A power supply is wider than the column it hangs on, and neither can be screwed to the other directly. This part joins them. Positions are from the supply's centre.

- Supply: 168 wide, 86 high, 66 deep, 1.4 kg. M4 threads 7 deep in its back, 66 to either side and 25 up and down.
- Column: a flat face 100 wide, with M4 threads 28 to either side and 50 up and down.
- The supply must come off the column from the front, with an ordinary hex key.
- A controller's case begins 86 above the centre.
- Indoors, no vibration. Ten a year.

The two hole patterns suggest a cross. A bar 150 x 68 carries the supply's four screws, and an upright 72 x 114 carries the column's four. Both are one flat piece, laser-cut from 1.9 mm mild steel.

The supply's screws go in from behind, on the bench. They lie 66 out and the column's face ends at 50, so their heads hang clear beside it and the plate still lies flat.

The column's screws lie 50 up and down, 7 beyond the supply's edge. A button head is 7.6 across, so it clears the supply by about 3 mm and a key reaches it from the front.

The load is 14 N, about 35 mm out. That is 0.5 N m, or 5 N on the upper screws, so a thicker plate would gain nothing. The top ends at 57, well below the controller.

CAD program (build123d, mm):

```python
"""Supply plate."""

from build123d import *

UP = (0, 0, 1)
UNDER = (Align.CENTER, Align.CENTER, Align.MAX)
CLEARANCE = {2.5: 2.9, 3: 3.4, 4: 4.5, 5: 5.5, 6: 6.6, 8: 9}
COUNTERBORE = {3: 6.5, 4: 8, 5: 10, 6: 11}
GA14 = 1.9
SUPPLY_BOLTS = [(x, z) for x in (-66, 66) for z in (-25, 25)]
SUPPLY_TABS = [(x, z) for x in (-28, 28) for z in (-50, 50)]


def level(points, z):
    return [(x, y, z) for x, y in points]


def facing(point, out):
    return Plane(origin=point, z_dir=out).location


def drill(points, out, d, depth, through=True, tap=0, thread=0, counterbore=None, countersink=0, ream=False, pitch=0):
    """Holes in the piece being built, from a face that looks along out. Threads are plain, at their major diameter."""
    with Locations(*[facing(p, out) for p in points]):
        Cylinder(d / 2, depth, align=UNDER, mode=Mode.SUBTRACT)
        if tap:
            Cylinder(tap / 2, thread, align=UNDER, mode=Mode.SUBTRACT)
        if counterbore:
            Cylinder(counterbore[0] / 2, counterbore[1], align=UNDER, mode=Mode.SUBTRACT)
        if countersink:
            Cone(d / 2, countersink / 2, (countersink - d) / 2, align=UNDER, mode=Mode.SUBTRACT)


def clearance(points, out, size, depth, head=0, sunk=False):
    drill(points, out, CLEARANCE[size], depth, counterbore=(COUNTERBORE[size], head) if head else None, countersink=2.24 * size if sunk else 0)


with BuildPart() as p:
    with BuildSketch() as outline:
        Rectangle(150, 68)
        Rectangle(72, 114)
        fillet(outline.vertices(), 4)
    extrude(amount=GA14)
    clearance(level(SUPPLY_BOLTS + SUPPLY_TABS, GA14), UP, 4, GA14)

result = p.part
```
